Needed: the fixed ring of a crossed roller bearing at the output of a hollow robot elbow. Its load is 15 kg on a 100 mm arm. Height 0 is the front face of a spacer, 70 across and 5.5 thick, on which the ring sits.

- Below the spacer lies the gear's rim, at −5.5. Its pilot, 54.58 across, rises to 0.8. An O-ring 54.6×1 lies on the rim round the pilot and needs 25% squeeze.
- The spacer's bore is 57.62; this ring must centre it.
- Rollers: 44, 3 across and 2.8 long, on a 54 circle at height 3.8. They enter once the inner ring is in.
- The closing plug is 4.48 across and 7.4 long, at 56.25°; a 2×6 pin parallel to the axis crosses it on a 64 circle.
- Lip seal, 57 outside, at 6.6 to 8.5.
- Sixteen M3×20 cap screws, evenly spaced from 0° on a 64 circle, seat at 5.3.

Volume: 1,000 a year.

The tilting load of 14.7 N m puts about 8 × 14,700 / (54 × 44) = 50 N along the axis on the worst roller. The raceway must be hard, so the ring is 100Cr6: turned and drilled soft, induction hardened and ground in the groove, then blackened.

Two demands meet below the seat, since the O-ring needs a cover and the spacer needs a centre. A skirt does both. It is 54.6 inside and 57.6 outside, reaches down to −4.75, and leaves 0.75 for the 1 mm cord.

The main ring is 70 across and 8.5 high. Screw heads lie 0.2 below its face, in pockets 6 wide. A closed pocket would end exactly at the rim, 32 + 3 = 35, so each is open to the side.

The loading hole is 4.5, as a roller at 45° needs 4.1. It lies midway between two screws. The pin's hole starts from the seat and stops 2 short of the front face.

CAD program (CadQuery, mm):

```python
"""Large outer ring. Height 0, the spacer's front face, is z = 47 here; +z points to the front."""

import math
import cadquery as cq

EDGE = 0.2  # break on every turned edge
RACE_GAP = 0.6  # on diameter, each side of the roller circle
CLEAR = 3.2

# outside
face, rim_t, spacer_t = 39, 2.5, 5.5
ring_d, ring_top = 70, 55.5
ring_pcd, ring_count, ring_sink, ring_pocket = 64, 16, 3.2, 6

# output bearing
race_d, race_z, roller, root_w = 54, 50.8, 3, 0.8
lip_od, lip_w = 57, 1.9
plug_at, plug_d = 56.25, 4.5
pin_d, pin_length, pin_out = 2, 6, 5
cord = 1

rim_top = face + rim_t
ring_z = rim_top + spacer_t
ring_r = ring_d / 2
bore_r = (race_d + RACE_GAP) / 2
lip_r, lip_z = lip_od / 2, ring_top - lip_w

# A 90 degree V with its relief
half = roller / math.sqrt(2)
mouth = half - RACE_GAP / 2
neck_r = race_d / 2 + half - root_w / 2
root_r = race_d / 2 + half + 0.1

# O-ring rebate round the circular spline: 25% squeeze
# Over a spacer the ring has a skirt, which reaches down the circular spline's pilot to the O-ring
skirt_r = bore_r + 1.5 * cord
skirt_z = rim_top + 0.75 * cord

section = [
    (ring_r - EDGE, ring_z),
    (ring_r, ring_z + EDGE),
    (ring_r, ring_top - 0.3),
    (ring_r - 0.3, ring_top),
    (lip_r + EDGE, ring_top),
    (lip_r, ring_top - EDGE),
    (lip_r, lip_z),
    (bore_r + EDGE, lip_z),
    (bore_r, lip_z - EDGE),
    (bore_r, race_z + mouth),
    (neck_r, race_z + root_w / 2),
    (root_r, race_z + root_w / 2),
    (root_r, race_z - root_w / 2),
    (neck_r, race_z - root_w / 2),
    (bore_r, race_z - mouth),
    (bore_r, skirt_z + EDGE),
    (bore_r + EDGE, skirt_z),
    (skirt_r - EDGE, skirt_z),
    (skirt_r, skirt_z + EDGE),
    (skirt_r, ring_z),
]
ring = cq.Workplane("XZ").polyline(section).close().revolve(360, (0, 0, 0), (0, 1, 0))

# screw head pockets that are open to the rim
ring = (
    ring.copyWorkplane(cq.Workplane("XY", origin=(0, 0, ring_top)))
    .polarArray(ring_pcd / 2 + ring_pocket, 0, 360, ring_count)
    .slot2D(3 * ring_pocket, ring_pocket)
    .cutBlind(-ring_sink)
)

# ring screws
ring = (
    ring.copyWorkplane(cq.Workplane("XY", origin=(0, 0, ring_top)))
    .polarArray(ring_pcd / 2, 0, 360, ring_count)
    .circle(CLEAR / 2)
    .cutThruAll()
)

loading_hole = (
    cq.Workplane("YZ", origin=(race_d / 2, 0, race_z))
    .circle(plug_d / 2)
    .extrude((ring_d - race_d) / 2)
    .rotate((0, 0, 0), (0, 0, 1), plug_at)
)
plug_pin = (
    cq.Workplane("XY", origin=(race_d / 2 + pin_out, 0, ring_z))
    .circle(pin_d / 2)
    .extrude(pin_length + 0.5)
    .rotate((0, 0, 0), (0, 0, 1), plug_at)
)

result = ring.cut(loading_hole).cut(plug_pin)
```
